In a nose-first bump of 8 g, the battery of a survey drone must not slide forward off its tray, and this part stops it. Two packs are used: one of 1.95 kg, and one of about 2.7 kg that is 15 mm longer, which makes 212 N at worst. The tray has two M3 threads, 24 mm apart across the aircraft and 25 mm ahead of the shorter pack's front face; it ends 6 mm beyond them, with free air for another 20 mm. The pack's underside is 2 mm above the tray, and a foam pad 40 mm wide, 9 high and 2 thick lies between pack and stop. Crews switch between the two packs with a hex key. The yearly need is 500.

One bent angle does this, laser-cut from 1.5 mm 5052 aluminium, which bends without cracking and needs no tool of its own. The upright is 40 mm wide, like the pad, and only 12 mm high, so the pack still lifts out over it.

The foot carries two pairs of holes, 23 and 8 mm from the upright's face. Moving from one pair to the other shifts the stop by 15 mm, exactly the difference between the packs, so the tray needs only one pair of threads.

The pack pushes the upright over toward its foot, 7.5 mm above the tray. The bending runs on through the foot to the screws, so the line of holes is the weak section: 212 N x 6.75 mm over 12.4 mm³ is 115 MPa, against a yield near 195. The foot's 28 mm length carries it past the screws with either pair of holes, so that it bears on the tray ahead of them.

CAD program (CadQuery, mm):

```python
"""Battery stop. Keeps the pack from sliding forward."""

import cadquery as cq

BATTERY_STOP, STOP_HOLES = (28, 40, 12), [(x, y) for x in (-23, -8) for y in (12, -12)]  # foot, width, height; the second pair of holes is for the longer pack
BRACKET_T = 1.5
BRACKET_R = 1.5
size = BATTERY_STOP
holes = STOP_HOLES

foot, width, height = size
bracket = (
    cq.Workplane("XZ")
    .polyline([(0, 0), (0, height), (-BRACKET_T, height), (-BRACKET_T, BRACKET_T), (-foot, BRACKET_T), (-foot, 0)])
    .close()
    .extrude(width / 2, both=True)
    .edges(cq.selectors.NearestToPointSelector((0, 0, 0)))
    .fillet(BRACKET_R + BRACKET_T)
    .edges(cq.selectors.NearestToPointSelector((-BRACKET_T, 0, BRACKET_T)))
    .fillet(BRACKET_R)
)
bracket = bracket.cut(cq.Workplane("XY").pushPoints(holes).circle(1.7).extrude(3, both=True))

result = bracket
```
